A scrap cart rolls in under a cutting machine. Its body is a long folded trough, open at the end that goes in first. This part closes that end.

- The trough is 2 mm steel sheet, 440 mm wide and 130 deep outside, with outer bottom corners of R4. A level rim runs outward along each long upper edge.
- When the cart is in, a fixed wall stands 4 mm beyond the trough's end. A fixed plate lies 10 mm above the rim.
- Up to 100 kg of loose scrap slides against the part when the cart is stopped sharply: 300 N, taken at half height.
- People take hold of this end when they empty the cart.
- The joint is permanent. 200 are needed a year.

The end is closed by a flat plate set against the trough's edge. It is 2 mm DC01, like the trough, so the two weld well. It uses half of the 4 mm in front of the fixed wall.

Its outline is the trough's own, 440 x 130 mm with R4 corners. Nothing stands out to catch as the cart rolls in, and the corner is open to a weld from outside.

If the bottom weld alone held it, 300 N at 65 mm would make 19.5 N m. Over 440 mm of 2 mm sheet that is 66 MPa, and the side welds reduce it. A fold for stiffness isn't needed.

The laser's edges are broken by 0.3 mm, since hands reach over them.

The model, in OpenSCAD:

```openscad
// Drawer back.

$fn = 96;

SHEET = 2;
EDGE_BREAK = 0.3;
DRAWER_W = 440;
DRAWER_H = 130;
CORNER_R = 4;

// A rectangle with round corners, drawn in by inset on all sides.
module outline(w, h, r, inset = 0) {
    hull()
        for (x = [-1, 1], y = [-1, 1])
            translate([x * (w / 2 - r), y * (h / 2 - r)])
                circle(r = r - inset);
}

// A sheet with round corners, t thick, its cut edges chamfered on both sides.
module slab(w, h, r, t, edge) {
    hull() {
        linear_extrude(height = t)
            outline(w, h, r, edge);
        translate([0, 0, edge])
            linear_extrude(height = t - 2 * edge)
                outline(w, h, r);
    }
}

rotate([90, 0, 90])
    translate([0, -DRAWER_H / 2, 0])
        slab(DRAWER_W, DRAWER_H, CORNER_R, SHEET, EDGE_BREAK);
```
